Where the front and rear body shells of our reception robot meet on the left flank, their edges must stay flush near the lower hem. We need a small piece inside that does this, 20 a year.

Take the seam as the datum; it is an upright gap of 0.6 mm. Both shells are 3 mm ABS. Their inner face is curved: 213 mm from the robot's middle plane at the seam, 212 mm at 12 mm ahead of it and 208 mm at 36 mm behind it. It also draws in by about 1 mm over the piece's height.

The piece stays with the rear shell. The front shell must slide over it and come off again. Free height inside is from 145 mm over the floor, at the hem, to 188 mm, where a trim sheet begins. That sheet is glued inside the front shell and runs on about 12 mm past the seam, behind the rear shell's edge. A visitor may lean on the seam with 100 N. Nothing may show outside.

The piece has to match a double-curved wall, so I print it in PA12 straight from the shell's inner surface, set back 0.1 mm for the glue. It is hidden and stays as printed.

It is a curved strip 3 mm thick, 28 mm high and 48 mm long, from 156 to 184 mm over the floor, clear of both hem and trim sheet. About 36 mm of its length is bonded inside the rear shell. The other 12 mm reaches past the seam and lies behind the front shell's edge, unglued, so the shells still part.

If someone leans on the front edge with 100 N, the free end bends as a cantilever of about 12 mm: 1,230 N mm on a section modulus of 28 × 3²/6 = 42 mm³, or 29 MPa. PA12 bears that. The strip backs only the front edge: if someone leans on the rear edge, the strip goes in with it. There the front shell's trim sheet, which begins 4 mm above the strip, is the backing; below it the rear edge has only the stiffness of its own wall and of the strip, and nothing takes the front edge in with it. A step opens there, so as drawn the edges stay flush only when the lean is on the front one. What must change is the front shell: it needs a PA12 piece of its own, 28 mm high, with 36 mm of its length glued to the wall just ahead of the strip and a 3 mm lip that reaches 10 mm back behind the strip's free end. The strip then draws the front edge in with the rear one, and bends no harder than the 29 MPa above. The lip's outer face is straight fore and aft, not curved like the wall, so that the strip still slides out. The bonded part is three times as long as the free one, which keeps the peel on the glue low.

CAD program (build123d, mm):

```python
"""Hem tongue left."""

import math
from bisect import bisect
from functools import cache
from build123d import *

def polar(radius, degrees):
    return radius * math.cos(math.radians(degrees)), radius * math.sin(math.radians(degrees))


MID_Y = 26  # plane of the shoulders and of the seam in body and yoke
WALL = 3
BOND = 0.1
DRAFT = 2
TORSO = [  # z, half width, front, back, fullness in front, fullness behind
    (80, 218, -211, 219, 2, 2), (175, 216, -211, 218, 2, 2), (295, 206, -203, 209, 2.07, 2.05), (400, 187, -187, 193, 2.27, 2.3),
    (475, 169, -169, 172, 2.55, 2.55), (535, 159, -152, 155, 2.95, 2.7), (590, 155, -138, 145, 3.7, 2.9), (640, 158, -128, 141, 4.9, 3.3),
    (700, 167, -120, 141, 7.2, 3.9), (770, 176, -116, 144, 10.5, 4.6), (830, 180, -114, 146, 12.5, 4.8), (855, 181, -114, 146, 11, 4.6),
    (878, 193, -114, 146, 4.4, 3.4), (902, 214, -114, 145, 2.6, 2.5), (970, 222, -112, 145, 2.3, 2.3)]
BAND_PANEL_X = 95
SEAM_LAP, TONGUES = 12, {"hem": (156, 184), "waist": (489, 522)}  # tongues of each shell lie behind the other's edge; z of the rear shell's
FAR = 600


def read(rows, z):
    """A table's values at z, on smooth curves through its rows that never overshoot them."""
    k = min(max(bisect([row[0] for row in rows], z) - 1, 0), len(rows) - 2)

    def slope(i, c):
        rates = [(rows[j + 1][c] - rows[j][c]) / (rows[j + 1][0] - rows[j][0]) for j in (i - 1, i) if 0 <= j < len(rows) - 1]
        return 2 * rates[0] * rates[-1] / (rates[0] + rates[-1]) if rates[0] * rates[-1] > 0 else 0

    h = rows[k + 1][0] - rows[k][0]
    t = (z - rows[k][0]) / h
    return [(1 + 2 * t) * (1 - t) ** 2 * rows[k][c] + t * (1 - t) ** 2 * h * slope(k, c) + t * t * (3 - 2 * t) * rows[k + 1][c] + t * t * (t - 1) * h * slope(k + 1, c)
            for c in range(1, len(rows[0]))]


def steps(first, last, count):
    return [first + (last - first) * k / (count - 1) for k in range(count)]


def under(surface, u, z, depth):
    """The point at the same height that lies depth under a surface."""
    normal = (surface(u + 1e-3, z) - surface(u - 1e-3, z)).cross(surface(u, z + 0.5) - surface(u, z - 0.5)).normalized()
    level = Vector(normal.X, normal.Y, 0)
    return surface(u, z) - level * (depth / level.length ** 2)


def curve(points):
    return Edge.make_spline(points, parameters=list(range(len(points))))


def block(x=(-FAR, FAR), y=(-FAR, FAR), z=(-FAR, 3 * FAR)):
    """A box between limits."""
    return Solid.make_box(x[1] - x[0], y[1] - y[0], z[1] - z[0], Plane((x[0], y[0], z[0])))


def common(first, *others, less=()):
    """What some shapes share, less some others."""
    with BuildPart() as part:
        add(first)
        for other in others:
            add(other, mode=Mode.INTERSECT)
        for other in less:
            add(other, mode=Mode.SUBTRACT)
    return part.part


def torso_point(u, z, side):
    """u runs from 0 to 1 round the front (side -1) or the back (side 1)."""
    half, front, back, full_front, full_back = read(TORSO, z)
    deep, n = (MID_Y - front, full_front) if side < 0 else (back - MID_Y, full_back)
    c, s = polar(1, 180 * u)
    r = (abs(c) ** n + abs(s) ** n) ** (-1 / n)
    return Vector(side * (half - math.tan(math.radians(DRAFT)) * deep * r * s) * r * c, MID_Y + side * deep * r * s, z)


@cache
def torso(depth=0, low=90, high=880, count=36):
    """The bell of the body, depth under its skin."""
    sections = []
    for z in steps(low, high, count):
        front, back = ([under(lambda u, z: torso_point(u, z, side), u, z, depth) for u in steps(0, 1, 29)] for side in (-1, 1))
        left, right = Vector(front[0].X, MID_Y, z), Vector(-front[0].X, MID_Y, z)
        sections.append(Wire([curve([left, *front[1:-1], right]), curve([right, *back[1:-1], left])]))
    return Solid.make_loft(sections)


def lining(skin, y, z):
    """A strip that lies inside a skin's left flank."""
    return common(skin, block((BAND_PANEL_X, FAR), y, z), less=[Pos(-WALL, 0, 0) * skin])


@cache
def tongue(level):
    """Bonded inside the rear shell; its end lies behind the front shell's edge."""
    return lining(torso(WALL + BOND), (MID_Y - SEAM_LAP, MID_Y + 3 * SEAM_LAP), TONGUES[level])


result = tongue('hem')
```
